A toothed belt turns back at the end of a linear axis, and this pulley guides it there. 300 a year are needed, for dusty rooms without greasing.
- Belt: 2 mm pitch, 5 mm wide, teeth inward. The tooth tips are 0.95 mm inside the pitch line, the back 0.38 mm outside it.
- The axle lies 0.9 mm below the rail's slot centre line. The belt's pitch line has to leave the top of the pulley 9.55 mm above that line.
- The belt then enters a rail slot with a 6.25 mm throat, centred on the pulley, and must not rub on its lips.
- Bearings: two, 5 x 16 x 5 mm, with a shim 8 mm across and 1 mm thick between the inner rings.
- Load 64 N across the axle, belt speed 333 mm/s.
- Width: at most 16 mm.

The pitch line has to run 9.55 + 0.9 = 10.45 mm from the axle. On a smooth pulley the belt rides on its tooth tips, 0.95 mm further in, so the track is 19 mm across. It needs no teeth, because it passes on no torque.

It is turned from acetal rod, which is kind to the belt's edges. The 16 mm bearings leave a wall of 1.5 mm under the track. They are pressed into 15.92 mm seats from both sides, against a 1 mm rib that matches the shim.

The track is 6 mm wide at its floor, so the belt can wander 0.5 mm each way, less than the 0.6 mm that the slot allows. The flanges are 22 mm across, just above the belt's back, and flare by 0.5 mm toward the rim to lead the belt in. The pulley is 11 mm wide, flush with its bearings.

The model, in CadQuery:

```python
"""Idler pulley."""

import cadquery as cq

SHIM_T = 1
LEAD_IN = 0.3
B625 = (5, 16, 5, 8.5, 13.4)
PRESS = 0.08  # of a bearing in acetal, on the diameter; the rib between the pair holds the acetal endways
RIB_T = SHIM_T  # between the outer rings of a bearing pair
IDLER_D = 19
IDLER_FLANGE_D = 22
IDLER_W = 2 * B625[2] + SHIM_T
IDLER_FLANGE_T = 2  # leaves a track of 6, which keeps the belt off the slot's lips
IDLER_FLARE = 0.5


def turned(profile):
    """A body of revolution about z through (radius, z) points."""
    return cq.Workplane("XZ").polyline(profile).close().revolve(360, (0, 0, 0), (0, 1, 0))


def bearing_housing(outside, width, bearing):
    """A seat from each side, with a rib between the outer rings. outside: from the end face to the middle."""
    seat, rib = (bearing[1] - PRESS) / 2, bearing[4] / 2
    half = [(rib, RIB_T / 2), (seat, RIB_T / 2), (seat, width / 2 - LEAD_IN), (seat + LEAD_IN, width / 2), *outside]
    return turned(half + [(r, -z) for r, z in half[::-1]])


edge, inside = IDLER_W / 2, IDLER_W / 2 - IDLER_FLANGE_T

result = bearing_housing([(IDLER_FLANGE_D / 2, edge), (IDLER_FLANGE_D / 2, inside), (IDLER_D / 2, inside - IDLER_FLARE)], IDLER_W, B625)
```
